Two robot arms hang on this box, which rides up and down beside a column and also houses valves, a circuit board and plugs. Datum is the point of its back plane at half height, midway between the ribs that carry it. Behind it, two upright ribs at ±118 mm across take M8 screws at ±125 and ±205 mm height; a cable opening of 100 x 14 mm lies in the one nearer the arms, 45 mm up. The arms bolt to a side face 208 mm from the datum. Their joints are centred 148 mm out from the back, one above and one below, each with six M10 screws at ±40 mm and 40, 130 and 210 mm height, two 8 mm dowels at 40 and 210 mm, and a 25 mm cable hole. Each arm twists its joint with 0.36 kN m and bends it with 0.25 kN m. The inside must be reachable from the front, which a lid on eight M4 screws closes. Yearly need: 40.

The box must join two faces at right angles stiffly and still be hollow for the valves. One A356 sand casting gives floor, walls and corner radii in a single piece; at 40 a year a pattern pays where a die would not. Its sides have 1 degree of draft.

The wall that carries the arms is 20 mm thick; the others taper from 13 mm at the back to 9 mm at the rim. The back is 16 mm, and its M8 heads lie inside. Back, rim and arm face are milled; back and arm face square the arms to the ribs. Their height comes from the dowels and from the box, which has 0.5 mm of play each way in its 9 mm holes: it is set to height and level before the M8 screws are tightened.

Each arm's two dowels stand 170 mm apart, so the 0.36 kN m twist puts only 2.1 kN on each. The M10 holes are plain and the screws go in from inside.

The box measures 208 x 352 x 500 mm and is open at the front over nearly its whole area, for hands and tools. The cable window is 4 mm larger each way than the opening behind it. A threaded hole in the underside takes a service lead's gland.

CAD program (build123d, mm):

```python
"""Lift box. The origin is the datum; x points from the back plane to the opening, z up.

The arm face looks along -y: BOX_FRONT is this face, and BOX_BACK the side opposite.
"""

from itertools import product as combinations
from build123d import *

UP = (0, 0, 1)
RIGHT = (1, 0, 0)
LEFT = (-1, 0, 0)
FRONT = (0, -1, 0)
HANGING = (Align.CENTER, Align.CENTER, Align.MAX)
SIDES = (-1, 1)


def grid(*values):
    return list(combinations(*values))


def both(*values):
    return [side * v for v in values for side in SIDES]


PITCH = {3: 0.5, 4: 0.7, 5: 0.8, 6: 1, 8: 1.25, 10: 1.5, 12: 1.75, 16: 2, 20: 2.5}  # ISO metric coarse
TAP_DRILL = {3: 2.5, 4: 3.3, 5: 4.2, 6: 5, 8: 6.8, 10: 8.5, 12: 10.2, 16: 14, 20: 17.5}
CLEARANCE = {3: 3.4, 4: 4.5, 5: 5.5, 6: 6.6, 8: 9, 10: 11, 12: 13.5, 16: 17.5}
DOWEL_EASY = 8.02
DRAFT = 1
STOCK = 3
PLUG_BLOCK_SCREWS = grid(both(68), [0])
COLUMN_X = -186
SLOT_Y = 118
BOX_X, BOX_DEPTH, BOX_FRONT, BOX_BACK, BOX_HALF = 120, 208, -208, 144, 250
BOX_FLOOR, BOX_WALL, BOX_FRONT_WALL = 16, 13, 20
BOX_SCREWS, CABLE_WINDOW, CABLE_WINDOW_Z, BOX_PLUGS_AT = grid(both(SLOT_Y), both(125, 205)), (100, 14), 45, (-100, -60)  # flat plugs pass the window
BOX_LID_SCREWS = [*grid((BOX_FRONT + 12, BOX_BACK - 8.5), both(90)), *grid((-150, 90), both(BOX_HALF - 8.5))]
BOARD_AT = (30, 0)
BOARD_SCREWS = grid(both(45), both(30))
VALVE_AT = grid([10], both(140))
VALVE_SCREWS = grid(both(30), [0])
LEAD_HOLE_AT = (190, -150)
SHOULDER_X = 82
SUPPORT_SCREWS, SUPPORT_DOWELS, SUPPORT_CABLE_Z, SUPPORT_CABLE_HOLE = grid(both(40), (-40, -130, -210)), grid([0], (-40, -210)), -130, 25


def spots(way, points):
    """Places on a face that looks along way."""
    return [Location(Plane(point, z_dir=way)) for point in points]


def holes(d, depth, way, points):
    with Locations(*spots(way, points)):
        Cylinder(d / 2, depth, align=HANGING, mode=Mode.SUBTRACT)


def tapped(d, depth, way, points, run_on=3):
    """Blind threads; the tap drill runs some pitches on."""
    holes(d, depth, way, points)
    holes(TAP_DRILL[d], depth + run_on * PITCH[d], way, points)


def block(xs, ys, zs, mode=Mode.ADD):
    with Locations((sum(xs) / 2, sum(ys) / 2, sum(zs) / 2)):
        Box(*(abs(b - a) for a, b in (xs, ys, zs)), mode=mode)


def polygon(points, radius=0):
    with BuildSketch() as face:
        with BuildLine():
            Polyline(*points, close=True)
        make_face()
        if radius:
            fillet(face.vertices(), radius)
    return face.sketch


def rectangle(xs, ys, radius=0):
    return polygon([(xs[0], ys[0]), (xs[1], ys[0]), (xs[1], ys[1]), (xs[0], ys[1])], radius)


def oval(length, width, angle=0):
    with BuildSketch() as face:
        SlotOverall(length, width, rotation=angle)
    return face.sketch


def at_x(x):
    """A sketch on it is drawn in y and z, and extrudes toward +x."""
    return Plane.YZ.offset(x)


def raise_from(plane, sketch, amount, taper=0, mode=Mode.ADD):
    return extrude(plane * sketch, amount=abs(amount), dir=plane.z_dir * (1 if amount > 0 else -1), taper=taper, mode=mode)


def box_room(reach=0):
    with BuildPart() as part:
        raise_from(at_x(BOX_FLOOR), rectangle((BOX_FRONT + BOX_FRONT_WALL, BOX_BACK - BOX_WALL), both(BOX_HALF - BOX_WALL), 6), BOX_DEPTH - BOX_FLOOR + reach)
        fillet(part.faces().sort_by(Axis.X)[0].edges(), 4)
    return part.part


def box_body():
    with BuildPart() as part:
        raise_from(at_x(-STOCK), rectangle((BOX_FRONT - STOCK - 2.8, BOX_BACK), both(BOX_HALF), 8), BOX_DEPTH + 2 * STOCK, DRAFT)
    return part.part


def support_bolts(points):
    """Where the holes for both arms lie on the arm face."""
    return [(SHOULDER_X - COLUMN_X - BOX_X + y, BOX_FRONT, side * z) for y, z in points for side in SIDES]


with BuildPart() as part:
    add(box_body())
    block((0, BOX_DEPTH), (BOX_FRONT, BOX_BACK + 1), both(BOX_HALF + 1), Mode.INTERSECT)  # back plane, rim and arm face are milled
    add(box_room(), mode=Mode.SUBTRACT)
    holes(CLEARANCE[8], BOX_FLOOR, LEFT, [(0, y, z) for y, z in BOX_SCREWS])
    raise_from(at_x(0), Pos(-SLOT_Y, CABLE_WINDOW_Z) * oval(*(v + 4 for v in CABLE_WINDOW), 90), BOX_FLOOR, mode=Mode.SUBTRACT)
    holes(5, BOX_FLOOR, LEFT, [(0, BOX_PLUGS_AT[0] + y, BOX_PLUGS_AT[1] + z) for y, z in PLUG_BLOCK_SCREWS])
    holes(CLEARANCE[10], BOX_FRONT_WALL, FRONT, support_bolts(SUPPORT_SCREWS))
    holes(DOWEL_EASY, BOX_FRONT_WALL, FRONT, support_bolts(SUPPORT_DOWELS))
    holes(SUPPORT_CABLE_HOLE, BOX_FRONT_WALL, FRONT, support_bolts([(0, SUPPORT_CABLE_Z)]))
    holes(12, BOX_WALL, UP, [(*LEAD_HOLE_AT, BOX_WALL - BOX_HALF)])  # M12 x 1.5
    tapped(4, 9, RIGHT, [(BOX_DEPTH, y, z) for y, z in BOX_LID_SCREWS])
    holes(3, BOX_FLOOR, LEFT, [(0, BOARD_AT[0] + y, BOARD_AT[1] + z) for y, z in BOARD_SCREWS])
    holes(4, BOX_FLOOR, LEFT, [(0, y + u, z + v) for y, z in VALVE_AT for u, v in VALVE_SCREWS])

result = part.part
```
